- Right half of a 32 g toy airplane's body; it may land nose-first at 7 m/s. 100,000 a year.
- Datum (mm): x aft of wing front, y right of mid-plane, z above propeller axis.
- Left half: pegs 8×3 at (x, z) (−40, −16), (−15, −1), (70, 2), (146, −3).
- Wing: underside z 13, x 0–61; key 18×12×4 at x 22; motor plug drops through at x 45.
- Tailplane: underside from (139, 5.9), rising 3° aft, straddling the body 12; fin tenon 14×3.2 at x 165 enters 4; the fin's front edge, 4.2 thick, lies in the body's back from x 124 (down to z 10.9) to x 151 (z 9.9).
- Propeller plug from x −60: neck 3.2×9, bulkhead 12×14×1, keel 16×1.3.
- Wheel socket, x −31: flange 6×16, body 3.6×13.4×7.
- Belly plate: x −27 to 74.5, seat z −26.7, coaming 17.4 wide; its hatch's latch, x 28 to 35, rises to z −16.7.
- Battery 25×6.5×17 from x −18; its lead's socket 9×6×4.8 from x 12.8, top z −18.1; receiver 36×17 at x 52.5.
- Mock engine: pegs 1.6×3, 4.6 apart, at (−42.3, 11.2, −4).
- Windscreen: film, 14.4 long, from x −16.
- Tools open straight.

Low weight and nose-first landings call for a foam that springs back, so I steam mould this half from expanded polypropylene. The tool opens straight, so the inner rooms open to the mid-plane: battery slot, receiver room, plug shaft, and the beds of the nose plug and wheel socket. The rounded outside has 2 degrees of draft at the seam. The flat seats of wing, tailplane and belly plate, up to 14 mm deep, and the 3 mm skid have none, and count on the foam's give to leave the tool.

The body is 14.4 mm wide on this side at the cabin, and the cabin's room is 9.2 mm deep. That leaves 5.2 mm of foam in the side wall there, and about 3.3 mm at the room's rear end, where the body narrows.

The peg holes are 8.1 mm wide and 3.3 mm deep, so the pegs centre the halves before they bottom. The fin's mortise has only 0.05 mm of play a side, which holds the fin upright while its glue sets. The bulkhead's slot has 0.15 mm on each face, so the blow reaches the foam almost at once. A rounded skid under the tail is moulded on, which saves a part.

CAD program (FreeCAD, mm):

```python
"""Fuselage right."""

import math
import FreeCAD as App
import Part
from FreeCAD import Vector

DRAFT = 1
FOAM_DRAFT = 2
PLAY = 0.2  # running clearance of moulded pieces
CHORD = 61
WING_Z = 13  # its flat underside at the root
KEY_X, KEY_LENGTH, KEY_WIDTH, KEY_HEIGHT = 22, 18, 12, 4  # locates the wing on its saddle
COWL = [(-58, 2.8, 2.4, -9, 3, 3), (-57.2, 4.8, 3.2, -11.7, 4.2, 4), (-55.8, 6.7, 3.9, -14.4, 5.4, 4.8), (-53.5, 8.5, 4.5, -17.3, 6.6, 5.5),
        (-50, 9.8, 5, -20.3, 7.4, 5.6), (-45, 10.4, 5.3, -23.3, 7.8, 5), (-39, 10.8, 5.5, -26, 8, 4), (-33, 11.2, 5.7, -27.5, 8, 3),
        (-26, 11.7, 5.9, -28, 7.8, 2.5), (-19, 12.2, 6, -28, 7.5, 2.5)]
CABIN = [(-2, 14, 16.6, -28, 7.5, 2.5), (8, 14.3, 17, -28, 7, 2.5), (20, 14.4, 17, -28, 6.4, 2.5), (34, 14.1, 16.5, -28, 5.6, 2.5),
         (48, 13.4, 15.8, -28, 4.8, 2.5), (62, 12.5, 15, -28, 4.2, 2.5), (80, 11.3, 14.3, -27, 3.8, 2.6), (100, 10, 13.7, -22.6, 3.5, 3.2),
         (120, 8.6, 13.2, -17.6, 3.3, 3.6), (140, 7.2, 12.8, -12.7, 3, 3.6), (162, 5.4, 12.5, -7.5, 3, 3.4), (186, 3.2, 12.3, -2, 3, 3)]
FULLNESS = 0.7  # of shoulders and chines; 0.55 is an ellipse
PEGS, PEG_D, PEG_LENGTH = [(-40, -16), (-15, -1), (70, 2), (146, -3)], 8, 3  # key the halves together
CABIN_ROOM = (-6, 62, -6, 5.5, 9.2)  # x from, x to, z from, z to, half width
BOOM_ROOM = [(79, -22, 10.5, 7.8), (136, -9.5, 6.5, 4)]  # x, z from, z to, half width
SKID_X, SKID_Z, SKID_RADIUS, SKID_HALF = 178, -5, 3, 3
LEAD_X, LEAD_NOTCH = 45, (4, 1.8)  # where the motor leads cross the saddle
SHAFT_LENGTH, SHAFT_HALF = 12, 7  # their plug drops straight through it to the receiver
SCREEN_AT = (-16.2, 0.5)
SCREEN_LEAN = 22
SCREEN_LENGTH = 14.4
BROW_WIDTH, BROW_HEIGHT = 1.6, 0.55  # the lip of the roof over the windscreen
TAIL_X, TAIL_Z, TAIL_ANGLE = 139, 5.9, 3  # trailing edge up: trims the airplane to a glide at about 6.8 m/s
TAIL_CHORD = 50
TAIL_THICK = 3.4
TAIL_NOTCH = 12  # the tailplane straddles the boom so far, and the fin's foot begins there
FIN_THICK, FIN_START = 4.2, -15
DORSAL_SEAT = [(FIN_START - 0.2, 2.4), (TAIL_NOTCH, 0)]  # the floor of the groove that takes the fin's dorsal edge
TENON, TENON_THICK, TENON_DEPTH = (19, 33), 3.2, 7.4  # from, to; it passes through the tailplane into the boom
FOAM_PLAY = 0.05  # on each side of a glued key
ENGINE_X, ENGINE_Y, ENGINE_Z = -42.3, 11.2, -4
HEAD_PITCH = 4.6
HEAD_D = 4
ENGINE_PEG_D, ENGINE_PEG_LENGTH = 1.6, 3
PLUG_X, PLUG_D, PLUG_NECK = -60, 3.2, 9
BULKHEAD, KEEL, KEEL_END = (12, 14, 1), (16, 1.3), 6  # of the nose plug: wide, high, thick; long, thick; its height at the end
BELLY_Z, SKIN = -26.7, 1.2  # the frame's seat on the foam, its wall
FRAME_X = (-27, 74.5)
COAMING_END = 72
HINGE_X = -21
HINGE_Z = 0.7
HATCH_OPENS = 100
HATCH_HALF = 7.5
COAMING = 3
POCKET_END, POCKET_DEPTH = 25.6, 7  # plug, socket and their slack lie between the cell and a partition, which keeps them from the latch
KNUCKLE_RADIUS = HINGE_Z + SKIN
HATCH_START = HINGE_X - KNUCKLE_RADIUS * math.tan(math.radians(HATCH_OPENS / 2))
LATCH_HEIGHT = 10
CELL_X, CELL_Z, CELL = -18, 0.4, (25, 6.5, 17)  # lithium-polymer pouch 651723 with its protection circuit
RECEIVER_X, RECEIVER_Z, RECEIVER = 52.5, 4.5, (36, 17, 0.8)
SOCKET = (9, 6, 4.8)  # inline socket for a JST PHR-2 plug
SOCKET_Z = 3.8
GEAR_X = -31
GEAR_WIRE = 1
GEAR_TOP_HALF = 5
GEAR_DEPTH = 7
GEAR_FLANGE = (6, 16)


def sin(degrees):
    return math.sin(math.radians(degrees))


def cos(degrees):
    return math.cos(math.radians(degrees))


def tan(degrees):
    return math.tan(math.radians(degrees))


def line(a, b):
    return Part.LineSegment(a, b).toShape()


def arc(a, b, c):
    return Part.Arc(a, b, c).toShape()


def bezier(*poles):
    curve = Part.BezierCurve()
    curve.setPoles(list(poles))
    return curve.toShape()


def prism(points, deep):
    """A polygon of x and z, extruded from the seam to y = deep."""
    corners = [Vector(x, 0, z) for x, z in points]
    return Part.Face(Part.makePolygon(corners + corners[:1])).extrude(Vector(0, deep, 0))


def drafted_box(x0, x1, z0, z1, deep):
    """A room that narrows from the seam to y = deep."""
    s = deep * tan(DRAFT)
    return Part.makeWedge(x0, 0, z0, z0 + s, x0 + s, x1, deep, z1, z1 - s, x1 - s)


def rounded_panel(x0, x1, z0, z1, corner, y):
    """The outline of a rectangle with rounded corners at that y."""
    def at(x, z):
        return Vector(x, y, z)

    r, k = corner, corner * (1 - cos(45))
    return Part.Wire([
        line(at(x0 + r, z0), at(x1 - r, z0)),
        arc(at(x1 - r, z0), at(x1 - k, z0 + k), at(x1, z0 + r)),
        line(at(x1, z0 + r), at(x1, z1 - r)),
        arc(at(x1, z1 - r), at(x1 - k, z1 - k), at(x1 - r, z1)),
        line(at(x1 - r, z1), at(x0 + r, z1)),
        arc(at(x0 + r, z1), at(x0 + k, z1 - k), at(x0, z1 - r)),
        line(at(x0, z1 - r), at(x0, z0 + r)),
        arc(at(x0, z0 + r), at(x0 + k, z0 + k), at(x0 + r, z0)),
    ])


def engine_slot(radius, y):
    """The outline of the dummy engine's pad at that y."""
    x0, x1 = ENGINE_X - HEAD_PITCH / 2, ENGINE_X + HEAD_PITCH / 2
    z0, z1 = ENGINE_Z - radius, ENGINE_Z + radius
    return Part.Wire([
        line(Vector(x0, y, z0), Vector(x1, y, z0)),
        arc(Vector(x1, y, z0), Vector(x1 + radius, y, ENGINE_Z), Vector(x1, y, z1)),
        line(Vector(x1, y, z1), Vector(x0, y, z1)),
        arc(Vector(x0, y, z1), Vector(x0 - radius, y, ENGINE_Z), Vector(x0, y, z0)),
    ])


def hull_section(x, half, top, bottom, shoulder, chine):
    """The right half of a section: a rounded shoulder, a slab side and a rounded chine, with draft at the seam."""
    def at(y, z):
        return Vector(x, y, z)

    lean = FULLNESS * half * tan(FOAM_DRAFT)
    return Part.Wire([
        bezier(at(0, top), at(FULLNESS * half, top - lean), at(half, top - (1 - FULLNESS) * shoulder), at(half, top - shoulder)),
        line(at(half, top - shoulder), at(half, bottom + chine)),
        bezier(at(half, bottom + chine), at(half, bottom + (1 - FULLNESS) * chine), at(FULLNESS * half, bottom + lean), at(0, bottom)),
        line(at(0, bottom), at(0, top)),
    ])


def hull(rows, ruled=False):
    """A loft through those sections, closed by a true plane at the seam."""
    body = Part.makeLoft([hull_section(*row) for row in rows], True, ruled, False, 8)
    faces = []
    for face in body.Faces:
        if abs(face.CenterOfMass.y) < 1e-4:
            face = Part.Face(face.OuterWire)
            if face.normalAt(0, 0).y > 0:
                face.reverse()
        faces.append(face)
    return Part.Solid(Part.Shell(faces))


def on_tail(x, z):
    """The station of a point that is given from the tailplane's seat."""
    return TAIL_X + x * cos(TAIL_ANGLE) - z * sin(TAIL_ANGLE), TAIL_Z + x * sin(TAIL_ANGLE) + z * cos(TAIL_ANGLE)


def fuselage_rooms():
    """What is hollow in the right half; all of it opens to the seam."""
    floor, board, wide, cell_end = BELLY_Z - 2, BELLY_Z + RECEIVER_Z, HATCH_HALF + SKIN + 0.1, CELL_X + CELL[0]
    coaming = (HATCH_START - SKIN - 0.3, COAMING_END + 0.3, floor, BELLY_Z + COAMING + 0.4, wide)
    cell_bay = (CELL_X - 0.2, cell_end + 0.2, floor, BELLY_Z + CELL_Z + CELL[2] + 0.2, CELL[1] / 2 + 0.15)
    plug_pocket = (cell_end - 1, POCKET_END + 1, floor, BELLY_Z + POCKET_DEPTH + 0.2, wide)
    plug_groove = (cell_end - 1, POCKET_END + 1, floor, BELLY_Z + SOCKET_Z + SOCKET[2], SOCKET[1] / 2 - PLAY)  # keeps the socket from rattling
    latch_room = (POCKET_END, RECEIVER_X, floor, BELLY_Z + LATCH_HEIGHT + 1, wide)
    receiver_room = (RECEIVER_X - RECEIVER[0] / 2 - 1.5, COAMING_END + 0.3, floor, board + 9, wide)
    lead_shaft = (LEAD_X - SHAFT_LENGTH / 2, LEAD_X + SHAFT_LENGTH / 2, board, WING_Z + 2, SHAFT_HALF)
    wing_key = (KEY_X - KEY_LENGTH / 2 - 0.1, KEY_X + KEY_LENGTH / 2 + 0.1, WING_Z - KEY_HEIGHT - 0.3, WING_Z + 2, KEY_WIDTH / 2 + FOAM_PLAY)
    gear = (GEAR_X - GEAR_WIRE / 2 - SKIN - 0.2, GEAR_X + GEAR_WIRE / 2 + SKIN + 0.2, floor, BELLY_Z + GEAR_DEPTH + 0.2, GEAR_TOP_HALF + GEAR_WIRE / 2 + SKIN + 0.1)
    wall_x, top = PLUG_X + PLUG_NECK, PLUG_D / 2 + 0.2
    bulkhead = (wall_x - 0.15, wall_x + BULKHEAD[2] + 0.15, top - BULKHEAD[1] - 0.4, top + 0.4, BULKHEAD[0] / 2 + 0.1)
    rooms = [drafted_box(*room) for room in (coaming, cell_bay, plug_pocket, plug_groove, latch_room, receiver_room, lead_shaft, wing_key, gear, bulkhead)]

    x0, x1, z0, z1, deep = CABIN_ROOM
    s = deep * tan(FOAM_DRAFT)
    rooms.append(Part.makeLoft([rounded_panel(x0, x1, z0, z1, 3, 0),
                                rounded_panel(x0 + s, x1 - s, z0 + s, z1 - s, 3 - s, deep)], True, True))

    ends = []
    for (x, z0, z1, deep), lean in zip(BOOM_ROOM, (FOAM_DRAFT, -FOAM_DRAFT)):
        points = [(0, z0), (deep, z0 + 1.5), (deep, z1 - 1.5), (0, z1), (0, z0)]
        ends.append(Part.makePolygon([Vector(x + y * sin(lean), y * cos(lean), z) for y, z in points]))
    rooms.append(Part.makeLoft(ends, True, True))

    # Beds of the nose plug's neck and keel
    rooms.append(Part.makeCylinder((PLUG_D + 0.1) / 2, PLUG_NECK + PLAY, Vector(PLUG_X, 0, 0), Vector(1, 0, 0)))
    keel_from, keel_to = wall_x + BULKHEAD[2], wall_x + BULKHEAD[2] + KEEL[0] + PLAY
    rooms.append(prism([(keel_from, top), (keel_from, top - BULKHEAD[1] - 0.2), (keel_to, top - KEEL_END - 0.4), (keel_to, top)], KEEL[1] / 2))

    # Groove and mortise for the fin
    groove = [*DORSAL_SEAT, (TAIL_NOTCH, 8), (DORSAL_SEAT[0][0], 8)]
    rooms.append(prism([on_tail(x, TAIL_THICK + z) for x, z in groove], FIN_THICK / 2 + FOAM_PLAY))
    front, back, deep = TENON[0] - FOAM_PLAY, TENON[1] + FOAM_PLAY, TAIL_THICK - TENON_DEPTH - 0.3
    rooms.append(prism([on_tail(front, 1), on_tail(front, deep), on_tail(back, deep), on_tail(back, 1)], TENON_THICK / 2 + FOAM_PLAY))
    return rooms[0].multiFuse(rooms[1:]).removeSplitter()


def brow():
    """The right half of the lip behind the windscreen."""
    # The slope between cowl and cabin roof, grown and run on at both ends by a share of its length
    proud, run_on = BROW_HEIGHT, 0.3
    ends = [[a + (b - a) * share for a, b in zip(COWL[-1], CABIN[0])] for share in (-run_on, 1 + run_on)]
    rows = [(x, half + proud, top + 1.2 * proud, bottom, shoulder + proud, chine) for x, half, top, bottom, shoulder, chine in ends]
    strip = Part.makeBox(BROW_WIDTH, 40, 20, Vector(SCREEN_LENGTH + 0.1, -20, 1.5))
    strip.Placement = App.Placement(Vector(SCREEN_AT[0], 0, SCREEN_AT[1]), App.Rotation(Vector(0, 1, 0), -SCREEN_LEAN)) * strip.Placement
    return hull(rows, ruled=True).common(strip)


def fuselage_half():
    """The right half without its peg holes."""
    half = hull(COWL).fuse(hull([COWL[-1], CABIN[0]], ruled=True)).fuse(hull(CABIN)).removeSplitter()
    half = half.fuse(brow())

    # Tail skid, and the pad of the dummy engine
    skid = Part.makeCylinder(SKID_RADIUS, SKID_HALF, Vector(SKID_X, 0, SKID_Z), Vector(0, 1, 0))
    skid = skid.fuse(prism([(SKID_X - 16, SKID_Z + 1), (SKID_X - 0.6, SKID_Z - 2.8), (SKID_X + 2.8, SKID_Z),
                            (SKID_X + 3.5, SKID_Z + 5), (SKID_X - 12, SKID_Z + 5)], SKID_HALF)).removeSplitter()
    pad_radius = (HEAD_D + 2.6) / 2
    pad = Part.makeLoft([engine_slot(pad_radius, ENGINE_Y - 3), engine_slot(pad_radius - 3 * tan(12), ENGINE_Y)], True, True)
    half = half.fuse(skid).fuse(pad).removeSplitter()
    half = half.cut([Part.makeCylinder((ENGINE_PEG_D + 0.1) / 2, ENGINE_PEG_LENGTH + PLAY,
                                       Vector(ENGINE_X + k * HEAD_PITCH / 2, ENGINE_Y, ENGINE_Z), Vector(0, -1, 0)) for k in (-1, 1)])

    # Seats of wing, tailplane, belly frame and gear socket
    seats = [[(0, WING_Z), (CHORD, WING_Z), (CHORD, 25), (0, 25)],
             [on_tail(TAIL_NOTCH, 0), on_tail(TAIL_CHORD, 0), on_tail(TAIL_CHORD, 15), on_tail(TAIL_NOTCH, 15)],
             [(GEAR_X - GEAR_FLANGE[0] / 2 - PLAY, BELLY_Z), (FRAME_X[1] + PLAY, BELLY_Z), (FRAME_X[1] + PLAY, -35), (GEAR_X - GEAR_FLANGE[0] / 2 - PLAY, -35)]]
    for seat in seats:
        half = half.cut(prism(seat, 16))
    half = half.cut(Part.makeBox(LEAD_NOTCH[0], 16, LEAD_NOTCH[1] + 1, Vector(LEAD_X - LEAD_NOTCH[0] / 2, 0, WING_Z - LEAD_NOTCH[1])))

    return half.cut(fuselage_rooms())


peg_depth = PEG_LENGTH + 0.3
peg_radius = (PEG_D + 0.1) / 2
peg_holes = [Part.makeCone(peg_radius, peg_radius - peg_depth * tan(FOAM_DRAFT), peg_depth, Vector(x, 0, z), Vector(0, 1, 0)) for x, z in PEGS]
right = fuselage_half().cut(peg_holes).removeSplitter()

result = right
Part.show(result)
```
